Design the body tube of a press cylinder. The end caps' faces stand 482 mm apart; measure from the upper one. Each cap enters with a 62.95 mm spigot and is held by four M8 screws on a 56.5 mm square, reaching up to 19 mm into the tube. The caps are 75 mm square.

Inside runs a nut carrier with a 62.94 mm guide ring. Two opposite shoes on it, 8.06 mm wide and reaching 33.2 mm from the axis, stop it turning: 12.4 N m at peak. The tool may turn by half a degree in all. Press force does not pass through the tube. Air must get past the moving carrier and out through an M8 x 1 vent.

At mid-stroke the carrier's grease nipple stands 231.5 mm down, at the back, a quarter turn from the shoes; a slim nozzle must reach it. We make 400 a year and can pay for a simple die and a special cutter.

The section is the same from end to end and 400 a year comes to 193 m of it, which justifies a die. The barrel is extruded in 6063, then a pull broach sizes bore and tracks, since extrusion alone will not hold the sliding fits. Anodising gives the shoes a hard surface.

The bore is 63 mm, 0.06 mm over the guide ring. Tracks 8.14 mm wide leave the shoes 0.08 mm, which is 0.14 degrees of twist at 33 mm radius. There are four tracks: two guide the shoes and two let air past the carrier. They reach 33.5 mm from the axis and leave 4 mm of wall, less a 0.6 mm line down each face.

The core holes for the M8 threads are part of the extrusion, so after facing the ends need only tapping, 21 mm deep. A 7 mm port at 231.5 mm admits the grease nozzle. The vent sits 30 mm down in the same face, where the track makes the wall thin.

CAD program (build123d, mm):

```python
"""Barrel."""

from build123d import *

TAP_DRILL = {2.5: 2.05, 3: 2.5, 4: 3.3, 5: 4.2, 6: 5, 8: 6.8}
STROKE = 400
OVERTRAVEL = 10  # from each end of the stroke to its buffer; from 250 mm/s the drive stops in 3.5 mm, the brake alone in 7.4
PARKED = 1  # the rod stands drawn right in, this far from the rear buffer
BARREL_W, BARREL_FACE, BARREL_L = 75, 60, 482
BEAD_W, BEAD_R, COVE_W, COVE_FROM, COVE_R, FACE_ROUND = 70, 1.5, 71, 63, 5.5, 0.3  # each corner is a bead between two coves
LINE_W, LINE_DEEP = 1.6, 0.6  # the line down each face
BARREL_BORE = 63
TRACK_R, TRACK_PLAY = 33.5, 0.08  # the side tracks take the guide shoes; through the other two the air passes the carrier
BOLT_SQUARE = 56.5  # ISO 15552 size 63, M8
PORT_THREAD = 21
GREASE_PORT_D = 7
VENT_D = 8
VENT_DOWN = 30
DRIVE_CAP_L = 37
THRUST = (20, 47, 15)  # bore, outside, width; a preloaded pair, back to back
THRUST_UP = 6
RETAINER_L = 11
BUFFER_T = 8
NUT_BODY_L = 33
NUT_OUT = 16
GREASE_GROOVE_W = 3
SHOE_W = 8
SHOE_GRIP = 0.06
THRUST_L = 2 * THRUST[2]
TRACK_W = SHOE_W + SHOE_GRIP + TRACK_PLAY
NUT_SEAT = NUT_BODY_L - NUT_OUT
NIPPLE_DOWN = NUT_SEAT - GREASE_GROOVE_W / 2
CASE_Z = 629
BARREL_Z = CASE_Z - DRIVE_CAP_L
SCREW_Z = CASE_Z + THRUST_UP - THRUST_L
REAR_BUFFER_Z = SCREW_Z - RETAINER_L - BUFFER_T
CARRIER_Z = REAR_BUFFER_Z - PARKED
STROKE_FROM = OVERTRAVEL - PARKED  # the controller's limits, from the parked rod
NIPPLE_Z = CARRIER_Z - NIPPLE_DOWN
GREASE_Z = NIPPLE_Z - STROKE_FROM - STROKE / 2
DOWN = (Align.CENTER, Align.CENTER, Align.MAX)


def square(side, x=0):
    return [(x + i * side / 2, j * side / 2) for i, j in ((1, 1), (-1, 1), (-1, -1), (1, -1))]


def mirrored(quarter):
    """A whole outline, anticlockwise, from its corners (x, y, radius) in the first quadrant."""
    half = quarter + [(-x, y, r) for x, y, r in reversed(quarter)]
    return half + [(-x, -y, r) for x, y, r in half]


def outline(corners, plane=Plane.XY):
    """The face within corners (x, y, radius)."""
    with BuildSketch(mode=Mode.PRIVATE) as sketch:
        with BuildLine():
            Polyline([c[:2] for c in corners], close=True)
        make_face()
        for x, y, radius in corners:
            if radius:
                fillet(sketch.vertices().sort_by_distance((x, y, 0))[0], radius)
    face = sketch.face()
    return plane * (face if face.normal_at().Z > 0 else -face)


def from_below(points, z):
    return [Location((x, y, z), (180, 0, 0)) for x, y in points]


def radial(angle, radius, z):
    """A place whose z axis points outward."""
    return Rot(0, 0, angle) * Pos(radius, 0, z) * Rot(0, 90, 0)


CAP_CORNER = [(BARREL_W / 2, BARREL_FACE / 2, FACE_ROUND), (COVE_W / 2, COVE_FROM / 2, COVE_R), (BEAD_W / 2, BEAD_W / 2, BEAD_R)]
CAP_OUTLINE = mirrored(CAP_CORNER + [(y, x, r) for x, y, r in CAP_CORNER[1::-1]])
BACK_ANGLE = 90


def barrel_bore(stock=0):
    with BuildSketch(mode=Mode.PRIVATE) as bore:
        Circle(BARREL_BORE / 2 - stock)
        with PolarLocations(0, 2, angular_range=180):
            RectangleRounded(2 * (TRACK_R - stock), TRACK_W - 2 * stock, 0.4)
    return bore.face()


def barrel_section(stock=0):
    with BuildSketch(mode=Mode.PRIVATE) as section:
        add(outline(CAP_OUTLINE))
        add(barrel_bore(stock), mode=Mode.SUBTRACT)
        with PolarLocations(BARREL_W / 2, 4):
            Polygon((0, LINE_W / 2), (-LINE_DEEP, 0), (0, -LINE_W / 2), align=None, mode=Mode.SUBTRACT)
        with Locations(*square(BOLT_SQUARE)):
            Circle(TAP_DRILL[8] / 2, mode=Mode.SUBTRACT)
    return section.face()


with BuildPart() as barrel:
    extrude(barrel_section(), BARREL_L, dir=(0, 0, -1))
    with Locations(*square(BOLT_SQUARE), *from_below(square(BOLT_SQUARE), -BARREL_L)):
        Cylinder(4, PORT_THREAD, align=DOWN, mode=Mode.SUBTRACT)
    for z, d in ((GREASE_Z - BARREL_Z, GREASE_PORT_D), (-VENT_DOWN, VENT_D)):  # grease port and vent in the back face
        with Locations(radial(BACK_ANGLE, BARREL_W / 2, z)):
            Cylinder(d / 2, BARREL_W / 4, align=DOWN, mode=Mode.SUBTRACT)

result = barrel.part
```
